Chips mustn't fall on the drive rack, so it needs a lid that the pinion can still run beside. Use the rack's pitch line and its top face as datum.

The rack's teeth reach 3 mm outwards from the pitch line and its back is 26 mm inwards. It is 29 mm high and stands against a shoulder whose top is 26 mm below the datum. Each one-metre rack has M5 threads 17 mm inwards, 250 and 750 mm from its end. The pinion's teeth run 1.5 mm below the top face; above them its hub passes 17.7 mm outside the pitch line. A shelf travels 10 mm above the rack. For service the pinion draws back 12 mm and then lifts straight up.

Six racks in line are covered in three lengths, 180 pieces a year.

Only 10 mm is free under the shelf, so this is thin sheet: 2 mm DC01, laser-cut and folded once. With a 2.75 mm button head on it, 5 mm of air is left.

The top reaches 5 mm outside the pitch line, 2 mm past the rack's teeth. The pinion's teeth run beneath it and the hub clears it by 12.7 mm. Going further would trap the drive: drawn back 12 mm, the pinion's tips lie 9 mm out and pass the edge with 4 mm to spare.

The inner edge folds down 3 mm behind the rack and ends 4 mm above the shoulder. The fold covers the rack's back and stiffens the strip between screws 500 mm apart. Each piece is 1,999 mm long, so two racks share one with a 1 mm gap. Edges are broken, then everything is powder-coated.

The part in CadQuery (millimetres):

```python
"""Rack cover."""

import cadquery as cq

EDGE_BREAK = 0.5
MODULE = 3
RACK_L = 1000
RACK_W = 29
RACK_BACK = RACK_W - MODULE  # from the pitch line
RACK_HOLE_X = RACK_BACK - 9
RACK_COVER_YS = (RACK_L / 4, RACK_L * 3 / 4)
COVER_T, COVER_L = 2, 2 * RACK_L  # bright strip over the rack
COVER_FRONT, COVER_BACK, COVER_BOTTOM = -5, RACK_BACK + 5, -22  # from the pitch line and the rack's top
BEND_R = COVER_T  # inside the fold
CLEAR = {4: 4.5, 5: 5.5, 6: 6.6, 8: 9, 10: 11, 12: 13.5, 16: 17.5, 20: 22, 24: 26}

COVER_HOLES = [(RACK_HOLE_X, k * RACK_L + y - COVER_L / 2) for k in range(2) for y in RACK_COVER_YS]

outer_r = BEND_R + COVER_T

# The section of the folded sheet
cover = (
    cq.Workplane("XZ")
    .moveTo(COVER_FRONT, COVER_T)
    .lineTo(COVER_BACK - outer_r, COVER_T)
    .tangentArcPoint((outer_r, -outer_r))
    .lineTo(COVER_BACK, COVER_BOTTOM)
    .lineTo(COVER_BACK - COVER_T, COVER_BOTTOM)
    .lineTo(COVER_BACK - COVER_T, -BEND_R)
    .tangentArcPoint((-BEND_R, BEND_R))
    .lineTo(COVER_FRONT, 0)
    .close()
    .extrude((COVER_L - 1) / 2, both=True)
)

# The edges that the laser leaves
cover = cover.faces("|Y or <X or <Z").edges().chamfer(EDGE_BREAK)

cover = (
    cover.copyWorkplane(cq.Workplane("XY", origin=(0, 0, COVER_T)))
    .pushPoints(COVER_HOLES)
    .hole(CLEAR[5])
)

result = cover
```
